A torsion spring balances the leaning waist of a hand-moved robot. Its coil surrounds the waist's axle and is pressed sideways toward it. One end of the coil turns with the waist and the other stays still. Two of this part keep the wire from rubbing on the axle.

- Axle: 14 mm diameter, aluminium.
- Room along the axle for both: from a wall at 0 to a bearing at 18.2 mm.
- The coil's end turns, 3.5 mm wire, are centred at 1.85 and 17.25 mm. These press hardest.
- The coil's inner radius is 18.25 mm with the body upright, and 17.5 mm when wound to the stop.
- Load: up to 180 N from one end turn.
- Motion: slow turning through 60°, with no regular greasing.
- One shape for both ends.
- Dry rooms; 60 a year.

The part slides slowly on aluminium under load and without care, so I turn it from acetal, which runs dry.

The outer radius is 17.1 mm. That leaves 0.4 mm inside the coil at its tightest, so the spring never clamps it. Each roller is 8.8 mm long. Two fill 17.6 of the 18.2 mm and can't wander from under their turns.

The load comes at the outer ends only. Each roller is therefore a cup, with a 2.5 mm web at one end and a 1.5 mm rim over the rest. The second one is turned round, so that both webs lie under end turns. The web alone runs on the axle, in a 14.1 mm bore. Less its lead-in it bears on 2.2 mm: 180 / (14 × 2.2) = 6 MPa, which is low for acetal.

A 0.5 mm chamfer on the web's end helps the coil on.

CAD program (FreeCAD, mm):

```python
"""Spring roller. A cup whose web lies under an end turn of the coil. One follows the waist and the other stays with the hip, so that the wire slides on neither"""

import FreeCAD as App
import Part
from FreeCAD import Vector

LEAD = 0.5  # lead-in chamfers
AXLE_D = 14
ROLLER_R, ROLLER_WIDE, ROLLER_WEB, ROLLER_RIM = 17.1, 8.8, 2.5, 1.5  # wound to the stop, the coil's inner radius is 17.5


def turned(corners):
    """Corners (radius, z), revolved about z."""
    points = [Vector(r, 0, z) for r, z in corners]
    face = Part.Face(Part.makePolygon(points + points[:1]))
    return face.revolve(Vector(0, 0, 0), Vector(0, 0, 1), 360)


def roller_profile():
    return [(ROLLER_R - LEAD, 0), (ROLLER_R, LEAD), (ROLLER_R, ROLLER_WIDE - 0.2), (ROLLER_R - 0.2, ROLLER_WIDE)]


bore_r = (AXLE_D + 0.1) / 2
cup_r = ROLLER_R - ROLLER_RIM

result = turned([
    (bore_r + 0.3, 0),
    *roller_profile(),
    (cup_r, ROLLER_WIDE),
    (cup_r, ROLLER_WEB),
    (bore_r, ROLLER_WEB),
    (bore_r, 0.3),
])
Part.show(result)
```
